Beside a robot's forearm a 22 mm cable bundle has to be led sideways past a stop, and this piece holds the two clamps that do it. Taking the first clamp's M6 screw as origin, the second clamp's M6 screw is at (132, −108) mm in the same plane; the piece is carried by a 24 mm wide arm along the x axis, which ends at x −12 and has M6 threads at x −44 and x −22. The swinging bundle pulls with up to 50 N in any direction, the clamps' screws reach 8 mm beyond their tabs, and 1,000 are wanted a year for a wet shop.

All four screws lie in one plane, so a flat plate will do: 8 mm aluminium sheet, laser cut, tapped and powder coated. It follows the 24 mm arm past the first clamp, then turns off toward the second at the same width.

The worst pull is square to the plate at the far clamp. At the nearer of the two arm screws the lever along the arm is 132 + 22 = 154 mm, so 50 N bends the plate with 7.7 N m. The 17.4 mm left beside the 6.6 mm hole has a section modulus of 186 mm³, which gives 41 MPa, far below the sheet's yield of about 190.

The thickness also gives the clamps' M6 screws a full 8 mm of thread, so no nuts are needed behind the plate. The inner and outer bends are rounded at 20 and 40 mm, to leave no sharp corner near the cables.

The part in build123d (millimetres):

```python
"""Harness guide."""

import math
from collections import namedtuple
from build123d import *

UP, DOWN = (Align.CENTER, Align.CENTER, Align.MIN), (Align.CENTER, Align.CENTER, Align.MAX)
CENTRE = ((0, 0),)
Facing = namedtuple("Facing", "name plane d cored points", defaults=(0, CENTRE))
Spigot = namedtuple("Spigot", Facing._fields, defaults=(CENTRE,))
Milled = namedtuple("Milled", "name plane length width points", defaults=(CENTRE,))
Seat = namedtuple("Seat", "name plane d depth cored lead", defaults=(0, 0))
BackFace = namedtuple("BackFace", "name plane d depth bore")
Undercut = namedtuple("Undercut", "name plane radius arc d depth")
Slot = namedtuple("Slot", "name plane points length width depth")
DowelSlot = namedtuple("DowelSlot", Slot._fields)
Track = namedtuple("Track", "name plane radius arc width depth corner")
Notch = namedtuple("Notch", "name plane length")
Tapped = namedtuple("Tapped", "name plane points d depth pitch", defaults=(None,))


def polar(r, angle, about=(0, 0)):
    return about[0] + r * math.cos(math.radians(angle)), about[1] + r * math.sin(math.radians(angle))


SKIM = 9  # a facing cut clears this height
BACK_FACE_WIDTH = 5
PITCH = {3: 0.5, 4: 0.7, 5: 0.8, 6: 1, 8: 1.25, 10: 1.5, 12: 1.75}
CLEAR = {3: 3.4, 4: 4.5, 5: 5.5, 6: 6.6, 8: 9, 10: 11, 12: 13.5, 20: 22}
NOTCH_DEPTH = 1
GUIDE, GUIDE_THICK = [(-54, -12, 6), (44, -12, 20), (130, -125, 10), (149, -110, 10), (56, 12, 40), (-54, 12, 6)], 8
GUIDE_HOLES, GUIDE_CLIPS = [(-44, 0), (-22, 0)], [(0, 0), (132, -108)]


def outline(points, plane=Plane.XZ):
    """A closed sketch through the points; a third number rounds that corner."""
    with BuildSketch(plane) as sketch:
        with BuildLine():
            Polyline(*[p[:2] for p in points], close=True)
        make_face()
        for x, y, radius in (p for p in points if len(p) == 3):
            fillet(sketch.vertices().sort_by_distance((x, y, 0))[0], radius)
    return sketch.sketch


def turned(profile, plane=Plane.XY):
    """The profile (radius, height) revolved about the plane's normal."""
    with BuildPart() as part:
        revolve(outline(profile), Axis.Z)
    return plane * part.part


def sleeve(bore, d, z0, z1, lead=0):
    """The profile of a plain ring, its outer edges broken."""
    outer = [(d / 2 - lead, z0), (d / 2, z0 + lead), (d / 2, z1 - lead), (d / 2 - lead, z1)] if lead else [(d / 2, z0), (d / 2, z1)]
    return [(bore / 2, z0), *outer, (bore / 2, z1)]


def wrap(circles):
    """A band round circles (x, y, radius), given anticlockwise: each circle with the angles at which the band meets and leaves it."""
    ways = [math.degrees(math.atan2(b[1] - a[1], b[0] - a[0]) - math.acos((a[2] - b[2]) / math.dist(a[:2], b[:2]))) for a, b in zip(circles, [*circles[1:], circles[0]])]
    return [(circle, ways[k - 1], ways[k]) for k, circle in enumerate(circles)]


def hull(circles, plane=Plane.XY):
    """A sketch of arcs and tangents round the circles."""
    with BuildSketch(plane) as sketch:
        with BuildLine():
            for (a, meets, leaves), b in zip(wrap(circles), [*circles[1:], circles[0]]):
                CenterArc(a[:2], a[2], meets, (leaves - meets) % 360)
                Line(polar(a[2], leaves, a), polar(b[2], leaves, b))
        make_face()
    return sketch.sketch


def curved_slot(radius, arc, width, plane=Plane.XY):
    with BuildSketch(plane) as sketch:
        SlotArc(Edge.make_circle(radius, start_angle=-arc, end_angle=arc), width)
    return sketch.sketch


def sector(inner, outer, arc, corner=0, plane=Plane.XY):
    """A part of a ring, so many degrees to each side of x, its corners rounded."""
    with BuildSketch(plane) as sketch:
        with BuildLine():
            for radius, side in ((inner, 1), (outer, -1)):
                CenterArc((0, 0), radius, -arc, 2 * arc)
                Line(polar(inner, side * arc), polar(outer, side * arc))
        make_face()
        if corner:
            fillet(sketch.vertices(), corner)
    return sketch.sketch


def machine(features):
    """Cuts the features from the part that is being built."""
    for f in features:
        if isinstance(f, Seat):
            mouth = [(f.d / 2, -f.lead), (f.d / 2 + f.lead + 0.2, 0.2)] if f.lead else [(f.d / 2, 0.2)]
            add(turned([(0, -f.depth), (f.d / 2, -f.depth), *mouth, (0, 0.2)], f.plane), mode=Mode.SUBTRACT)
        elif isinstance(f, BackFace):
            with Locations(f.plane.offset(-f.depth)):
                Cylinder(f.d / 2, BACK_FACE_WIDTH, align=DOWN, mode=Mode.SUBTRACT)
        elif isinstance(f, Track):
            extrude(sector(f.radius - f.width / 2, f.radius + f.width / 2, f.arc, f.corner, f.plane), -f.depth, mode=Mode.SUBTRACT)
        elif isinstance(f, Undercut):
            extrude(curved_slot(f.radius, f.arc, f.d, f.plane.offset(-f.depth)), -BACK_FACE_WIDTH, mode=Mode.SUBTRACT)
        elif isinstance(f, Notch):
            vee = outline([(0, -NOTCH_DEPTH), (2 * NOTCH_DEPTH, NOTCH_DEPTH), (-2 * NOTCH_DEPTH, NOTCH_DEPTH)], Plane(f.plane.origin, f.plane.y_dir, f.plane.x_dir))
            extrude(vee, f.length / 2, both=True, mode=Mode.SUBTRACT)
        elif isinstance(f, (Slot, DowelSlot)):
            reach = (f.length - f.width) / 2
            for x, y in f.points:
                extrude(hull([(x - reach, y, f.width / 2), (x + reach, y, f.width / 2)], f.plane), -f.depth, mode=Mode.SUBTRACT)
        else:
            with Locations(*[f.plane.location * Pos(*p) for p in f.points]):
                if isinstance(f, (Facing, Spigot)):
                    add(turned(sleeve(f.cored, f.d, 0, SKIM)), mode=Mode.SUBTRACT)
                elif isinstance(f, Milled):
                    Box(f.length, f.width, SKIM, align=UP, mode=Mode.SUBTRACT)
                elif isinstance(f, Tapped):
                    pitch = f.pitch or PITCH[f.d]
                    core, end = (f.d - pitch) / 2, -f.depth - 2 * pitch
                    add(turned([(0, end), (core, end), (core, -f.depth), (f.d / 2, -f.depth), (f.d / 2, 1), (0, 1)]), mode=Mode.SUBTRACT)
                else:
                    add(turned(sleeve(0, f.d, -f.depth, 1)), mode=Mode.SUBTRACT)


GUIDE_THREADS = [Tapped("clip screws", Plane.XY.offset(GUIDE_THICK), GUIDE_CLIPS, 6, GUIDE_THICK + 2)]


def guide_blank():
    with BuildSketch() as blank:
        add(outline(GUIDE, Plane.XY))
        with Locations(*GUIDE_HOLES):
            Circle(CLEAR[6] / 2, mode=Mode.SUBTRACT)
    return blank.sketch


with BuildPart() as guide:
    extrude(guide_blank(), GUIDE_THICK)
    machine(GUIDE_THREADS)

result = guide.part
```
